- In a two-stage ejector, this part lets a supersonic air jet drag air out of the suction cups, down to 850 mbar of vacuum.
- Datum: z along the cartridge's axis, in mm.
- Drive nozzle: flange face at z = 1.5; press spigot of 8.58 diameter to z = 4.5; tip at z = 8. Its throat is 1.4 and its exit 2.2.
- Suction air surrounds the part in a 13 bore.
- Second-stage body: starts at z = 13 with an 8.7 press seat, 4 deep. Its own throat, 5.2 wide, begins at z = 30.
- A rubber sleeve flap buttons on beyond z = 17. Its bead is 1.5 long with a 5.8 hole; its sleeve is 7.45 inside at the bead and 6.6 at z = 27, and must fold inward.
- 1,000 a year.

Two press fits and a row of bores on one axis call for turning; acetal takes the presses without cracking. The nozzle's seat, mouth and throat are cut in one chucking, so the jet runs true down the middle.

The throat is 3.2 mm, 5.2 times the jet throat's area, which gives the jet room at deep vacuum. It runs straight for 13 mm, four diameters, to mix the two streams, then widens to 3.8 mm at z = 28. The 5 mm mouth leads in at 30°.

Four 4 mm windows at z = 6.8 let the suction air in round the drive nozzle's tip, clear of its spigot.

Toward the second stage, an 8.78 mm spigot presses into the 8.7 mm seat. A 6 mm groove holds the flap's bead behind a 7.2 mm collar. Beyond it the neck is only 5.2 mm, so the flap has 0.7 mm to fold inward at its free end.

The model, in CadQuery:

```python
"""Mixing nozzle."""

from math import radians, tan
import cadquery as cq

LEAD = 0.3  # lead-in at the mouths of holes
RING_RAMP = 30  # degrees to the axis, where the mouth narrows to the throat
CARTRIDGE_D, CARTRIDGE_WAIST_D, CARTRIDGE_PRESS = 12.8, 11.5, 0.08
NOZZLE_FLANGE = 1.5
MIXER_SEAT_D, MIXER_FROM, MIXER_MOUTH_D, MIXER_D, MIXER_PARALLEL, MIXER_EXIT_D, MIXER_TO = 8.5, 9, 5, 3.2, 23.5, 3.8, 28
MIXER_SHOULDER, MIXER_SPIGOT, MIXER_NECK_D, MIXER_WINDOWS = 13, 17, 5.2, (4, 6.8)  # windows: diameter, place
CARTRIDGE_SEAT_D = 8.7
STAGE_BEAD = (6, 1.5)
STAGE_COLLAR = (7.2, 0.8)


def ramp_length(rise):
    return rise / tan(radians(RING_RAMP))


def cross_window(plane, d, z):
    return cq.Workplane(plane).center(0, z).circle(d / 2).extrude(CARTRIDGE_D, both=True)


STAGE_BEAD_TO = MIXER_SPIGOT + STAGE_BEAD[1]
MIXER_OUTSIDE = [(CARTRIDGE_WAIST_D / 2 - LEAD, NOZZLE_FLANGE), (CARTRIDGE_WAIST_D / 2, NOZZLE_FLANGE + LEAD), (CARTRIDGE_WAIST_D / 2, MIXER_SHOULDER),
                 ((CARTRIDGE_SEAT_D + CARTRIDGE_PRESS) / 2, MIXER_SHOULDER), ((CARTRIDGE_SEAT_D + CARTRIDGE_PRESS) / 2, MIXER_SPIGOT - 0.5), (CARTRIDGE_SEAT_D / 2 - LEAD, MIXER_SPIGOT),
                 (STAGE_BEAD[0] / 2, MIXER_SPIGOT), (STAGE_BEAD[0] / 2, STAGE_BEAD_TO), (STAGE_COLLAR[0] / 2, STAGE_BEAD_TO), (STAGE_COLLAR[0] / 2, STAGE_BEAD_TO + STAGE_COLLAR[1]),
                 (MIXER_NECK_D / 2, STAGE_BEAD_TO + STAGE_COLLAR[1] + 1.5), (MIXER_NECK_D / 2, MIXER_TO - 1), (MIXER_EXIT_D / 2 + 0.4, MIXER_TO)]
MIXER_INSIDE = [(MIXER_SEAT_D / 2 + LEAD, NOZZLE_FLANGE), (MIXER_SEAT_D / 2, NOZZLE_FLANGE + LEAD), (MIXER_SEAT_D / 2, MIXER_FROM), (MIXER_MOUTH_D / 2, MIXER_FROM),
                (MIXER_D / 2, MIXER_FROM + ramp_length((MIXER_MOUTH_D - MIXER_D) / 2)), (MIXER_D / 2, MIXER_PARALLEL), (MIXER_EXIT_D / 2, MIXER_TO)]

result = (
    cq.Workplane("XZ")
    .polyline(MIXER_OUTSIDE + MIXER_INSIDE[::-1])
    .close()
    .revolve(360, (0, 0, 0), (0, 1, 0))
    .cut(cross_window("YZ", *MIXER_WINDOWS))
    .cut(cross_window("XZ", *MIXER_WINDOWS))
)
```
